Inside the top of a protected battery cell, current has to get from the steel lid to the circuit board above it. Please design the conductor, for 3 A continuous.

Datum: the board's underside, on the cell's axis. The board is 16.2 mm across, and its copper land runs from 5 to 7 mm out. The lid's flat top is 6 mm across and 1.5 mm below the datum. A holder with a 15 mm bore surrounds the space between.

The joint on the lid has to be made with the board lying beside the can, which is 18 mm across. Seating the board then brings the conductor to its final shape, once only. The can's rim nearby is negative. A thin paper ring covers it, and tape will wrap your part between its joints, 4 mm wide once wrapped.

The space is dry, at -10 to 45 °C outside the cell. Volume is 5 million a year, one per cell.

Seated, the two joints are 1.5 mm apart in height, yet the lid joint is made with the board off to one side. The link therefore needs far more length than the gap, and has to fold away.

It is sheared flat from nickel ribbon, 3 x 0.1 mm. Nickel solders to the board and spot-welds to steel; copper is hard to spot-weld. At 3 A it carries 10 A/mm². The 9.4 mm between the joints has about 3 milliohms and loses 0.03 W.

The shape is a Z with its middle leg half way down, 0.7 mm from both board and lid. Flat, it is 15.4 mm long, which puts the board's near edge just beyond the can's 9 mm radius. A single fold to the same place on the lid would leave that edge about 7 mm from the axis, over the can.

The foot laps the lid by 4 mm, within its flat top. The outer bend's corners are 7.2 mm from the axis, inside the holder's 7.5 mm.

The model, in CadQuery:

```python
"""Positive link. From the board to the top cap; it is welded straight, with the board beside the cell, and then folds into a Z."""

import cadquery as cq

STRIP_W, STRIP_T, STRIP_BEND = 3, 0.1, 0.3  # the ribbon, and its bend radius to mid-thickness
PARTS_ROOM = 1.5
PAD_R, PAD_L = 5, 2  # the board's solder land: inner end from the axis, and length
LINK_END, LINK_FOLD = 2.5, -1.5  # the positive link's lap on the top cap
HALF = STRIP_T / 2

right = PAD_R + PAD_L
middle = -PARTS_ROOM / 2

# Section of the formed sheet, with sharp bends
outline = [
    (PAD_R, 0),
    (right + HALF, 0),
    (right + HALF, middle - HALF),
    (LINK_FOLD + HALF, middle - HALF),
    (LINK_FOLD + HALF, STRIP_T - PARTS_ROOM),
    (LINK_END, STRIP_T - PARTS_ROOM),
    (LINK_END, -PARTS_ROOM),
    (LINK_FOLD - HALF, -PARTS_ROOM),
    (LINK_FOLD - HALF, middle + HALF),
    (right - HALF, middle + HALF),
    (right - HALF, -STRIP_T),
    (PAD_R, -STRIP_T),
]

bent = cq.Workplane("XZ").polyline(outline).close().extrude(STRIP_W / 2, both=True)

# Insides of the bends, then their outsides
bent = bent.edges("|Y").edges(">>X[-2] or <<X[-2]").fillet(STRIP_BEND - HALF)
bent = bent.edges("|Y").edges(">X or <X").fillet(STRIP_BEND + HALF)

result = bent
```
